A loose 1.5 mm cable runs in an open channel in the side of a finger link on a data glove, and this part closes the channel but must come off again when the cable is changed. The link is 10 mm deep and has a recess 1 mm deep across that whole side, whose centre line bends towards the finger on an arc of 24 mm radius for 35.6° and then runs straight for 38 mm; in its middle lies the channel, 5 mm wide, 4.7 mm deep below the recess and 1 mm shorter at each end, from where it runs on 3 mm wide and 3.5 mm deep to let the cable out. It carries no load beyond the touch of a hand, has free space on the finger's side of the link, and is needed 800 times a year.

With no load to carry, this can be a strip 1 mm thick that fills the recess flush. It is 0.25 mm short at each end, since both pieces are used as printed.

A key 4.5 mm wide and 0.5 mm deep drops into the channel and places the strip sideways; more than 4 mm of channel depth remains for the 1.5 mm cable. On each side of the channel, 2.5 mm of flat land is left for adhesive tape. The tape peels off, so the cover can be lifted without tools or broken clips.

Along the finger's side a lip about 2 mm wide and 2.5 mm high hangs 1.5 mm down beside the link, 0.25 mm clear of it, with its ends bevelled.

PA12 powder printing makes the curved strip, key and lip in one piece, with no supports to cut away from the thin edges.

The model, in build123d:

```python
"""Long cover.

The origin lies on the link's centre line, 21 mm before the recess. Z points out of the link's side: the recess's floor
is at 2.5 and the cover's outer face at 3.5. The finger is on the +Y side.
"""

import math
from itertools import accumulate, pairwise
from build123d import *

NEAR = 3.5
PLAY = 0.25  # between printed pieces
LONG_COURSE, LONG_DEPTH = (20, 24, 38, 59), 10
POCKET_W = 5
COVER_T, COVER_START, COVER_END, BELLY = 1, 21, 21, 2.3


def polar(r, angle):
    return r * math.cos(math.radians(angle)), r * math.sin(math.radians(angle))


def spot(place, x=0, y=0, z=0):
    return (place * Pos(x, y, z)).position


def legs_of(course):
    """A link's centre line as legs of (length, turn)."""
    first, radius, angle, last = course
    return [(first, 0), (radius * math.radians(angle), angle), (last, 0)]


def length_of(legs):
    return sum(length for length, _ in legs)


def station(legs, s=math.inf):
    """The place on a centre line at the distance s, heading along it."""
    x = y = heading = 0
    for length, turn in legs:
        run = min(s, length)
        bend = turn * run / length
        dx, dy = polar(2 * run / math.radians(bend) * math.sin(math.radians(bend / 2)) if bend else run, heading + bend / 2)
        x, y, heading, s = x + dx, y + dy, heading + bend, s - run
    return Pos(x, y) * Rot(Z=heading)


def ribbon(legs, left, right, start=0, end=None):
    """The face between two offsets of a centre line."""
    end = end or length_of(legs)
    breaks = [start, *(s for s in accumulate(length for length, _ in legs) if start + 0.01 < s < end - 0.01), end]
    with BuildSketch() as face:
        with BuildLine():
            for a, b in pairwise(breaks):
                for side in (left, right):
                    p, m, q = (spot(station(legs, s), 0, side) for s in (a, (a + b) / 2, b))
                    if (m - (p + q) / 2).length > 0.001:
                        ThreePointArc(p, m, q)
                    else:
                        Line(p, q)
            for s in (start, end):
                Line(spot(station(legs, s), 0, left), spot(station(legs, s), 0, right))
        make_face()
    return face.sketch


course = LONG_COURSE
depth = LONG_DEPTH
belly = BELLY

legs = legs_of(course)
start, end, seat = COVER_START + PLAY, length_of(legs) - COVER_END - PLAY, NEAR - COVER_T
with BuildPart() as part:
    extrude(Pos(Z=seat) * ribbon(legs, depth / 2 + PLAY * bool(belly), -depth / 2, start, end), COVER_T)
    extrude(Pos(Z=seat) * ribbon(legs, POCKET_W / 2 - PLAY, PLAY - POCKET_W / 2, start + 1, end - 1), -0.5)
    if belly:
        with BuildSketch(Plane.XY.offset(NEAR)) as lip:
            add(ribbon(legs, depth / 2 + belly, depth / 2 + PLAY, start, end))
            corners = [spot(station(legs, s), 0, depth / 2 + belly) for s in (start, end)]
            chamfer([lip.vertices().sort_by_distance(c)[0] for c in corners], belly - 0.8)
        extrude(amount=-2.5 * COVER_T)

result = part.part
```
